A belt pulley at the top of a lift column turns on two 6205 bearings, on a fixed 25 mm axle. This part keeps the pulley central between two welded cheeks, one part on each side. Measured from the pulley's middle, the bearing's outer face is at 44.5 mm and the cheek's inner face at 92.07 mm. The bearing's inner ring is 33.6 mm across its shoulder; the outer ring turns and must not be touched. Nuts on the axle clamp the whole stack, so count on 20 kN. The cheeks are welded, so their spacing varies a little. It goes in from the side before the axle is pushed through. 48 a year.

The gap is 92.07 - 44.5 = 47.57 mm, and the part that fills it is a plain sleeve, turned from C45. Turning also lets a fitter face the sleeve to suit the cheeks as welded. But facing only shortens it, and a sleeve made at 47.57 mm has nothing to spare: a cheek welded 0.5 mm too far out leaves a gap of 0.5 mm, which the nuts can close only by bending the cheek. So the sleeve is made 1 mm longer, 48.57 mm, and both sleeves of a pulley are faced alike to the measured gap before they go in. The metal comes off at the cheek's end, where the fitter breaks the new edge, so the chamfer at the bearing stays.

The outside is 31 mm. That stays inside the 33.6 mm shoulder of the inner ring, so the sleeve can't rub on the seal or the turning ring. The bore is 25.5 mm, half a millimetre over the axle, because the sleeve is held by its ends and the axle has to slide through it blind.

At the chamfered ends this leaves 196 mm² of ring, and 20 kN presses it with 102 MPa, well within C45. Small chamfers on the outer edges keep burrs off the bearing face.

CAD program (build123d, mm):

```python
"""Outer spacer. z = 0 is its end at the bearing, 44.5 mm from the pulley's middle."""

from build123d import *

T10 = 9.53
COLUMN_BOX = (279.4, 203.2, 9.525, 19)
COL_Y = COLUMN_BOX[1] / 2
PULLEY_W = 89


def outline(*points):
    """A polygon in the open sketch, whichever way round its points run."""
    area = sum(a[0] * b[1] - b[0] * a[1] for a, b in zip(points, points[1:] + points[:1]))
    Polygon(*(points if area > 0 else points[::-1]), align=None)


def turned(*points):
    """The half section of a turned piece, from (diameter, z) points."""
    with BuildSketch(Plane.XZ) as section:
        outline(*[(d / 2, z) for d, z in points])
    return section.sketch


outside = 31
bore = 25.5
spare = 1  # faced off at the cheek's end, to suit the measured gap
length = COL_Y - T10 - PULLEY_W / 2 + spare

with BuildPart() as spacer:
    revolve(turned((bore, 0), (outside - 1, 0), (outside, 0.5), (outside, length - 0.5), (outside - 1, length), (bore, length)), Axis.Z)

result = spacer.part
```
